A motor's angle sensor reads a small magnet on the end of the shaft. We need the piece that holds the magnet central there.

Take the shaft's end face as datum, with distances toward the sensor positive. The shaft is 5.98 mm in diameter with a 0.3 mm chamfer. The magnet is a disc, 6 mm across and 2.5 thick, magnetised across its face, and it sits against the shaft. The sensor's board is at +5. From −1 inward, a fixed brake with an 11.5 mm bore surrounds the shaft.

The shaft turns at up to 3,600 rpm in a closed housing. The holder must not disturb the magnet's field. Six go into each machine, 72 a year.

Steel would draw the field away from the sensor, so the holder is brass, which is non-magnetic and turns easily. It is a plain sleeve, bonded to both shaft and magnet.

One 6.05 mm bore runs right through. Shaft and magnet share it, so the magnet is centred within the glue gap, and there is no second diameter to keep concentric. A 0.3 mm lead-in at one end helps it onto the shaft.

It is 6 mm long: 4 mm grip the shaft and 2 mm the magnet. The magnet then stands 0.5 mm proud, and nothing of the holder comes nearer the board than the magnet does. The outside is 8 mm, which leaves a wall of about 1 mm and 1.75 mm of clearance all round in the brake's bore.

CAD program (build123d, mm):

```python
"""Magnet holder. z = 0 is its sensor end, at +2 from the shaft's end face; z runs inward, against the brief's distances, so the lead-in is at -4."""

from build123d import *

HOLDER_OD = 8
HOLDER_ID = 6.05
HOLDER_L = 6
UP, DOWN = (Align.CENTER, Align.CENTER, Align.MIN), (Align.CENTER, Align.CENTER, Align.MAX)


def bore(d, depth, lead=0):
    """A flat-bottomed hole, with a lead-in if asked."""
    Cylinder(d / 2, depth, align=DOWN, mode=Mode.SUBTRACT)
    if lead:
        Cone(d / 2, d / 2 + lead, lead, align=DOWN, mode=Mode.SUBTRACT)


with BuildPart() as holder:
    Cylinder(HOLDER_OD / 2, HOLDER_L, align=UP)
    with Locations((0, 0, HOLDER_L)):
        bore(HOLDER_ID, HOLDER_L, 0.3)

result = holder.part
```
